This rail closes the top of the rear row of posts in a 5 m long wafer-processing machine, and holds covers and electrical cabinets. Positions are from the machine's loader end, heights from the floor.

- Run from 10 to 4,990, on posts 60 x 60 that end at 1,850. Roof sheets lie on it at 1,910. Roof bearers 60 x 60 butt against its front.
- Rear panels 10 thick meet at 735, 1,545, 2,355, 3,530 and 4,265. M5 x 20 screws hold them at height 1,880, 120 either side of each joint and 120 from each machine end.
- Three cabinets stand on the roof, centred at 367.5, 3,897.5 and 4,632.5. Each has two vertical M5 x 25 screws, 620 apart, on the rail's middle line; 16.5 of their length is taken up above the rail.
- Each cabinet weighs an estimated 60 kg, half of it on this rail. Posts under them are at most 735 apart.
- Once the roof is on, the rail's inside can't be reached.
- 12 a year.

Eighteen screws end in this rail and nobody can get a nut behind them, so they thread into its wall. That decides the section: 60 x 60 box with a wall of 5, which gives M5 six turns. The outside size comes from the posts, the bearers and the 60 between post tops and roof.

Twelve threads in the rear face take the panels, and six in the top face take the cabinets. A cabinet screw has 25 - 16.5 = 8.5 left below the roof, so it passes the whole wall and ends 3.5 inside.

The load hardly matters. Half a cabinet is 300 N; in the middle of a 735 bay it gives 300 x 0.735/4 = 55 N m, some 3 MPa.

The rail is S235, sawn in one length of 4,980, drilled and tapped, and painted with the frame. In one piece it keeps the threads of all six rear panels in one line, where joints at the posts would each add an error.

CAD program (FreeCAD, mm):

```python
"""Rear top rail."""

import math
import FreeCAD as App
import Part
from FreeCAD import Vector

NX = Vector(-1, 0, 0)
UP = Vector(0, 0, 1)
THREAD_PITCH = {5: 0.8}


def span(middle, size):
    return middle - size / 2, middle + size / 2


def mid(ends):
    return (ends[0] + ends[1]) / 2


LENGTH, HEIGHT = 5000, 1920
SHEET = 10
STEEL = 1.5
JOINTS = (735, 1545, 2355, 3530, 4265)  # where the six modules meet
MODULES = list(zip((0, *JOINTS), (*JOINTS, LENGTH)))
POST = 60
TAPPED_WALL = 5
WHOLE_Y = (SHEET, LENGTH - SHEET)
TOP_Z = (HEIGHT - SHEET - POST, HEIGHT - SHEET)
CABINETS = (0, 4, 5)  # the modules on which they stand
PLATE_W = 640
PLATE_T = 5


def rounded_bar(x, y, z, radius):
    """A bar along y with its four long edges rounded."""
    bar = Part.makeBox(x[1] - x[0], y[1] - y[0], z[1] - z[0], Vector(x[0], y[0], z[0]))
    long_edges = [e for e in bar.Edges if abs(e.tangentAt(e.FirstParameter).y) > 0.9]
    return bar.makeFillet(radius, long_edges)


def box_section(x, y, z, wall):
    outer = rounded_bar(x, y, z, 2 * wall)
    inner = rounded_bar((x[0] + wall, x[1] - wall), y, (z[0] + wall, z[1] - wall), wall)
    return outer.cut(inner)


def tapped(d, length, out, seats):
    """Threads at the major diameter, from the points under the screws' heads."""
    depth = length + math.ceil(3.5 * THREAD_PITCH[d])
    return [Part.makeCylinder(d / 2, depth, seat, out * -1) for seat in seats]


rear_seats = [
    Vector(-SHEET - POST / 2, y, mid(TOP_Z))
    for a, b in MODULES
    for y in span(mid((a, b)), b - a - 240)
]
rear_threads = tapped(5, 20, NX, rear_seats)

cabinet_seats = [
    Vector(0, y, HEIGHT + STEEL + PLATE_T)
    for k in CABINETS
    for y in span(mid(MODULES[k]), PLATE_W - 20)
]
cabinets = tapped(5, 25, UP, cabinet_seats)  # into the rear top rail

result = box_section(span(0, POST), WHOLE_Y, TOP_Z, TAPPED_WALL).cut(rear_threads + cabinets)
Part.show(result)
```
